Sixty times a year we need a bridge between the two tines of a grab's narrower jaw. Each is lined with a 30 mm doubler, whose inner face is 178 mm from the centreline, and the bridge starts from a 70 mm cross tube between them. Four 20 mm lever plates, centred 78 and 148 mm out on each side, stand 12 mm proud of that tube, and weld beads circle it at the tines and at the lever plates. When the jaws shut, a 50 mm thick tine of the other jaw swings through on the centreline and comes as near as 134 mm to the tube's axis, measured along the bridge. It must never touch, even with worn pins. The bridge stiffens the tines sideways and gets scraped by stone.

The passing tine decides the outline. A plain plate would be hit, and two separate brackets would no longer tie the tines together. So the plate runs the full 356 mm from doubler to doubler and is hollowed in the middle with a 170 mm radius, down to 128 mm from the tube's axis. A bay 80 mm wide then goes on to 90 mm. The 50 mm tine has 15 mm of room on each side and, along the plate, 44 mm at its nearest point. Between bay and tube 55 mm of plate remains as the bridge, and along the tines it reaches out to 232 mm.

It is cut from 15 mm wear steel of 450 HB. Four notches clear the lever plates, clipped corners pass the weld beads at the tines, and radii of 20 mm in the bay and 5 mm in the notches avoid sharp corners.

Notches 22 mm wide would leave only 1 mm beside each lever plate, and the web would foul the weld beads there and couldn't seat on the tube. So they give those beads 12 mm on each side: the inner notches are 44 mm wide, and the outer ones run from 126 mm off the centreline out through the clipped corners. The web still seats on 164 mm of the tube, 112 mm in the middle and 26 mm on each side, and 53 mm of plate remains between the inner notches and the bay.

The part in FreeCAD (millimetres):

```python
"""Narrow web. Bridges the two-tine jaw, hollowed where the middle tine passes. A bay keeps the two apart at the end of the stroke, whatever the pins' play."""

import FreeCAD as App
import Part
from FreeCAD import Vector
from math import acos, atan2, cos, hypot, sin

PLATE = 15                          # the web's thickness
TINE_T = 30
LEVER_T = 20
NARROW_Y = 208
INNER_LEVER_Y, OUTER_LEVER_Y = 68, 138
SMALL_D = 70
LEVER_RIM = 12                      # round the tubes
GUSSET_CLIP, NOTCH_PLAY, NOTCH_R = (20, 12), 2, 5               # the 12 is a weld bead's room along the tube
NARROW_WEB_REACH = 232
SCALLOP_REACH, SCALLOP_R, SCALLOP_LAND = 128, 170, 10           # room for the middle tine
BAY_REACH, BAY_W, BAY_R = 90, 80, 20            # the scallop's middle, where that tine lies with the jaws shut


def rounded_box(x, y, length, width, radius):
    """A block of the web's thickness from its low corner (x, y), with its upright edges rounded."""
    box = Part.makeBox(length, width, PLATE, Vector(x, y, 0))
    return box.makeFillet(radius, [e for e in box.Edges if e.BoundBox.ZLength > PLATE / 2])


def lever_notches(sides):
    """Where a web passes the levers' rims and weld beads; x from the small tube's axis. The outer notches run out through the clipped corners."""
    bead = GUSSET_CLIP[1]
    depth = LEVER_RIM + NOTCH_PLAY
    notches = []
    for start, end in ((INNER_LEVER_Y - bead, INNER_LEVER_Y + LEVER_T + bead), (OUTER_LEVER_Y - bead, NARROW_Y)):
        for side in sides:
            low = min(side * start, side * end)
            notches.append(rounded_box(SMALL_D / 2 - depth, low, 2 * depth, end - start, NOTCH_R))
    return notches


(a, b), x, y = GUSSET_CLIP, SMALL_D / 2, NARROW_Y - TINE_T

# the scallop's arc meets straight flanks that run tangent to it from the lands
scallop_x = SCALLOP_REACH + SCALLOP_R
land_x, land_y = NARROW_WEB_REACH - scallop_x, y - SCALLOP_LAND
way = atan2(land_y, land_x) + acos(SCALLOP_R / hypot(land_x, land_y))
tangent = (scallop_x + SCALLOP_R * cos(way), SCALLOP_R * sin(way))

half = [(x, y - b), (x + a, y), (NARROW_WEB_REACH, y), (NARROW_WEB_REACH, y - SCALLOP_LAND), tangent]
points = [Vector(u, v, 0) for u, v in reversed(half)] + [Vector(u, -v, 0) for u, v in half]
scallop = Part.Arc(points[-1], Vector(SCALLOP_REACH, 0, 0), points[0]).toShape()
outline = Part.Wire(Part.makePolygon(points).Edges + [scallop])
web = Part.Face(outline).extrude(Vector(0, 0, PLATE))

bay = rounded_box(BAY_REACH, -BAY_W / 2, NARROW_WEB_REACH, BAY_W, BAY_R)
for tool in lever_notches([-1, 1]) + [bay]:
    web = web.cut(tool)

result = web.removeSplitter()
Part.show(result)
```
